A robotic mower's cover rides on coil springs that stand on sliding feet. Each foot's bore leads into the sealed chassis and must be kept free of grit and splashes. Heights are from the deck round the foot.

- Below: a round pedestal, 20.9 mm across and 6 mm high, slightly tapered.
- Above: the spring's top coils, 15.6 mm across, ending at 38 mm.
- Between them: the foot's flange, 17 mm across, from 6 to 8.5 mm.
- The spring's top moves about 4.5 mm any way sideways, leaning 17 degrees, and rises 6 mm with the foot.
- From 34 mm up, the spring stands in a pocket of the cover, about 28 mm across, that moves 8 mm the same way.
- It must not hinder the spring noticeably. Outdoors, all weather.
- 200,000 a year, fitted by hand without tools.

Constant bending outdoors calls for EPDM. It is compression moulded, with two slides for the folds, and then stripped off its core.

Both ends hold by stretch alone. The lower cuff has a bore of 20.1 mm for the 20.9 mm pedestal, the upper one 15.1 mm for the 15.6 mm spring, so a hand can push them on and no clamp is needed.

Between the cuffs are four folds with walls of about 0.8 mm. The 6 mm rise spreads over eight fold legs, 0.75 mm each, so the folds open instead of the rubber stretching. Their inner roots are 18.6 mm across, which clears the foot's flange and leaves 1.5 mm round the spring.

The folds end at 28 mm. From 30 mm up the neck is only 16.8 mm across, with a wall of 0.85 mm that grips the spring all the way. This leaves about 5.5 mm to the pocket's wall at rest. A full bump uses up nearly all of it: the pocket moves 8 mm, the neck at its mouth only about 3 mm, and the lean lifts the wider shoulder under the neck. With folds up to 30 mm and a neck 18.4 mm across, the pocket's edge would press about 2 mm into the rubber and chafe it. Here the shoulder stays below that edge.

The cover's designer is asked to give the pocket's lower edge a 2 mm bevel, as a sharp edge would just graze the neck. Above the bevel, the pocket's wall comes to 13.9 - 8 = 5.9 mm from the middle in a full bump. The leaning neck, 17.3 mm across once it is stretched over the spring, reaches 9.0 - 3.6 = 5.4 mm. That leaves about 0.5 mm. The model below leaves out the pocket and so its bevel.

The model, in OpenSCAD:

```openscad
// Post bellows. Grips the pedestal on the deck and the spring's top coil, and so covers the slider's bore.

$fn = 96;

LEDGE_Z = 153;
POST_Z = 161.5;
POST_SPRING = 29.5;
BOOT_LONG = POST_Z + POST_SPRING - LEDGE_Z;
POST_FOLDS = [7.5, 28, 4];  // the folds: from, to, count

// The folds of a bellows, each with a land at its crest and its root.
function zigzag(low, high, z0, z1, folds, land = 0.8) = [
    [low, z0],
    for (k = [1 : 2 * folds - 1], side = [-1, 1])
        [k % 2 == 1 ? high : low, z0 + (z1 - z0) * k / (2 * folds) + side * land / 2],
    [low, z1]
];

function reversed(points) = [for (i = [len(points) - 1 : -1 : 0]) points[i]];

// The neck is thin and starts low, to clear the cover's pocket in a full bump
rotate_extrude()
    polygon(concat(
        [[11.7, 0], [11.7, 6.2]],
        zigzag(11.3, 15.3, POST_FOLDS[0], POST_FOLDS[1], POST_FOLDS[2]),
        [
            [8.4, BOOT_LONG - 8],
            [8.4, BOOT_LONG],
            [7.55, BOOT_LONG],
            [7.55, BOOT_LONG - 8.5]
        ],
        reversed(zigzag(9.3, 13.3, POST_FOLDS[0], POST_FOLDS[1], POST_FOLDS[2])),
        [[10.05, 6.2], [10.05, 0]]
    ));
```
